- This part joins a robot arm's elbow joint to its forearm tube and turns the load path through 90°.
- Datum: the end face of the joint's output hub, on the joint's axis.
- Hub: 107.94 mm across, with ten radial M4 threads 6 mm below its end face. They are 36° apart, the first 18° from the forearm's direction. A 4 mm pin stands out at the same height and at 36°, counter-clockwise looking into the part's open end; it is driven in from outside once the part is on. An O-ring round the hub's end seals against the part's bore.
- The fixed joint housing, 122 mm across, ends 14 mm below the datum. Keep 0.5 mm off it. Its rubber seal bridges that gap and runs on the part's end face, between 111 and 114 mm across.
- A rubber band 13 mm wide covers the screw heads and the pin. Its seat on the part is 118 mm across.
- Forearm tube: carbon fibre, 88 mm outside, 82 mm bore, with a glass ply in the bore. Its axis lies 52 mm above the datum, and it starts 92 mm from the joint's axis.
- Power and signal leads pass through the inside.
- Load: 204 N m at peak. Low mass matters.
- Coolant drips.
- 100 a year.

A hollow, tapering bend can't be turned, and milling it from solid would leave the curved inside out of reach. At 100 a year a sand casting with one core suits it. A356 casts well and gains strength from a T6 treatment before machining.

The bend narrows gently from 116 to 89 mm. Its wall is 4.5 mm, or just under 4 mm in the tight inside of the curve, and steps up to 7 mm at the ledge and 9 mm at the collar. The program leaves these steps sharp inside; the core must round them by 2 mm before the part is cast.

Only the ends are milled. The socket is 108 mm in bore and 13.5 mm deep, which leaves the 0.5 mm gap to the housing. The hub stops on a 3 mm wide ledge. Ten countersunk holes take the screws, and the pin's slot runs along the axis, so the ledge alone sets the height. Against coolant, the seal runs on the milled end face, the band covers the holes and the O-ring closes the bore. The inner edges of the holes and the slot are rounded by 0.3 mm, as sharp ones could nick the O-ring when it slides past.

At the other end, a spigot of 81.7 mm enters the tube for 50 mm and leaves 0.15 mm a side for glue. A 91 mm collar stops the tube. The tube's cut end is bare carbon, which would corrode the aluminium once wet, so glue goes on the collar's face too. The spigot's 73 mm bore gives 204,000 / 19,400 = 10.5 MPa at peak and leaves ample room for the leads.

The part in CadQuery (millimetres):

```python
"""Elbow bend. Cast bend from the elbow joint's hub to the forearm's tube.

The datum, the hub's end face, lies at z = 34; the forearm points along +x.
"""

from math import cos, hypot, pi, radians, sin
import cadquery as cq

ELBOW_OFFSET = 128
SLIP = 0.02
BOND = 0.15
BAND_T = 2
RUN_GAP = 0.5
LEDGE = 3
PIN_FLOAT = 0.5  # the pin of a coupling or hub lies in a slot that leaves it so much either way
HOLE_EDGE_R = 0.3  # inner edges of the socket's holes and slot, which the hub's O-ring slides past


class MEDIUM:
    d = 122
    branch_z = -42
    skirt = 20
    pilot = 108
    hub_top = 34
    radial = (4, 12, 10)
    radial_z = 28
    pin = (4, 12)
    neck = d - 2 * BAND_T  # outside of a branch or socket


class FORE_TUBE:
    bore = 82
    lap = 50


class ELBOW:
    centre = (86, 35)
    d = (116, 89)
    wall = 4.5
    collar = 91
    tube_x = 92
    bore = 73
    ledge = 7
    sections = 5


ELBOW_Z = ELBOW_OFFSET + MEDIUM.branch_z  # the forearm's axis
CLEAR = {2.5: 2.9, 3: 3.4, 4: 4.5, 5: 5.5, 6: 6.6, 8: 9, 10: 11}
SUNK = 2.24
X, Y = cq.Vector(1, 0, 0), cq.Vector(0, 1, 0)


def barrel(d, z0, z1):
    return cq.Workplane("XY", origin=(0, 0, z0)).circle(d / 2).extrude(z1 - z0)


def elbow_bend(inset=0):
    """A tapering quarter bend between two ellipses about one centre."""
    (x, z), (wide, narrow) = ELBOW.centre, ELBOW.d
    sections = []
    for k in range(ELBOW.sections):
        a = pi / 2 * k / (ELBOW.sections - 1)
        outer = cq.Vector(x - (x + wide / 2 - inset) * cos(a), 0, z + (ELBOW_Z + narrow / 2 - z - inset) * sin(a))
        inner = cq.Vector(x - (x - wide / 2 + inset) * cos(a), 0, z + (ELBOW_Z - narrow / 2 - z + inset) * sin(a))
        across = (inner - outer).normalized()
        plane = cq.Plane(origin=(outer + inner) * 0.5, xDir=across, normal=across.cross(Y))
        sections.append(cq.Workplane(plane).circle((inner - outer).Length / 2).val())
    path = cq.Edge.makeEllipse(x, ELBOW_Z - z, cq.Vector(x, 0, z), Y, X * -1, 0, 90)
    return cq.Workplane(obj=cq.Solid.sweep_multi(sections, path))


def elbow_skin():
    s, (x, z) = MEDIUM, ELBOW.centre
    end = cq.Workplane("YZ", origin=(x, 0, ELBOW_Z))
    return (
        elbow_bend()
        .union(barrel(s.neck, s.skirt + RUN_GAP, z))
        .union(end.circle(ELBOW.collar / 2).extrude(ELBOW.tube_x - x))
        .union(end.circle(FORE_TUBE.bore / 2 - BOND).extrude(ELBOW.tube_x - x + FORE_TUBE.lap))
    )


def elbow_room(past=5):
    s, x = MEDIUM, ELBOW.centre[0]
    shoulder = s.hub_top + ELBOW.ledge  # the shoulder on which the hub stops
    return (
        elbow_bend(ELBOW.wall)
        .cut(cq.Workplane("XY").box(300, 300, shoulder, centered=(True, True, False)))
        .union(barrel(s.pilot - 2 * LEDGE, s.skirt - past, shoulder + 1))
        .union(
            cq.Workplane("YZ", origin=(x - 3, 0, ELBOW_Z))
            .circle(ELBOW.bore / 2)
            .extrude(ELBOW.tube_x - x + 3 + FORE_TUBE.lap + past)
        )
    )


def socket_bore(s):
    """The hub's seat, with a lead-in at its mouth."""
    r, mouth = s.pilot / 2, s.skirt + RUN_GAP
    return (
        cq.Workplane("XZ")
        .polyline([(0, mouth), (r + 0.5, mouth), (r, mouth + 0.5), (r, s.hub_top), (0, s.hub_top)])
        .close()
        .revolve(360, (0, 0, 0), (0, 1, 0))
    )


def screw_holes(s):
    """Countersunk radial holes; the first lies half a pitch from +x."""
    d, _, count = s.radial
    depth = (s.neck - s.pilot) / 2 + 1
    r, sunk_r = CLEAR[d] / 2, SUNK * d / 2 + 0.2
    hole = (
        cq.Workplane("XY")
        .polyline([(0, 0), (0, sunk_r), (r - sunk_r, r), (-depth, r), (-depth, 0)])
        .close()
        .revolve(360, (0, 0, 0), (1, 0, 0))
        .val()
    )
    return (
        cq.Workplane("XY", origin=(0, 0, s.radial_z))
        .polarArray(s.neck / 2, 180 / count, 360, count)
        .eachpoint(lambda place: hole.moved(place), True)
    )


def pin_slot(s):
    """The pin only clocks a piece; a coupling's shoulder or a hub's pilot places it."""
    a = radians(-360 / s.radial[2])
    plane = cq.Plane(
        origin=(s.neck / 2 * cos(a), s.neck / 2 * sin(a), s.radial_z),
        xDir=(0, 0, 1),
        normal=(cos(a), sin(a), 0),
    )
    width = s.pin[0] + SLIP
    return cq.Workplane(plane).slot2D(2 * PIN_FLOAT + width, width).extrude(-(s.neck - s.pilot) / 2 - 1)


s = MEDIUM
elbow = (
    elbow_skin()
    .cut(elbow_room())
    .cut(socket_bore(s))
    .cut(screw_holes(s))
    .cut(pin_slot(s))
)

# edges that lie on the socket's bore, at the height of the screws
result = (
    elbow.edges()
    .filter(
        lambda e: all(
            hypot(v.X, v.Y) < s.pilot / 2 + 0.01 and abs(v.Z - s.radial_z) < s.radial[0]
            for v in e.Vertices()
        )
    )
    .fillet(HOLE_EDGE_R)
)
```
